A round steel stem, 40 mm in diameter with a 0.08 mm powder coat, must slide and turn in this part by hand and then be locked by an M8 stud from the side. Measured from the stem's axis, the flat side of the steel carrier that bears this part lies 25 mm away, opposite the stud, and is 62 mm long and 40 mm high. The stem's lower end takes 1,000 N sideways up to 305 mm below this part's middle; when unlocked, it should not rock more than 3 mm either way at 235 mm below. We build 4,000 a year.

Rock is what sets the bore. With 58 mm of length, a 40.7 mm bore leaves 0.5 mm of play on the coated stem, and the end swings about 2 mm each way. A stock 42 mm bore would let it swing more than 7 mm.

So I start from 50 x 5 mm S355 tube, whose outside just reaches the carrier's face, weld it there and bore it last, because the weld pulls it out of round. The wall ends at 4.65 mm. Under the side load the lower edge bears with nearly 6 kN, which the thick wall and the steel suit. A 9 mm hole at mid-height, away from the carrier, clears the stud. Its thread goes into a nut welded outside, as the wall would give fewer than four turns.

The model, in CadQuery:

```python
"""Collar."""

import cadquery as cq

COLLAR_D, COLLAR_L = 50, 58
COLLAR_BORE = 40.7  # 0.5 of play on the coated stem
BOSS_HOLE = 9

boss_hole = cq.Workplane("YZ").circle(BOSS_HOLE / 2).extrude(-COLLAR_D)

collar = (
    cq.Workplane("XY")
    .circle(COLLAR_D / 2)
    .circle(COLLAR_BORE / 2)
    .extrude(COLLAR_L / 2, both=True)
    .cut(boss_hole)
)

result = collar
```
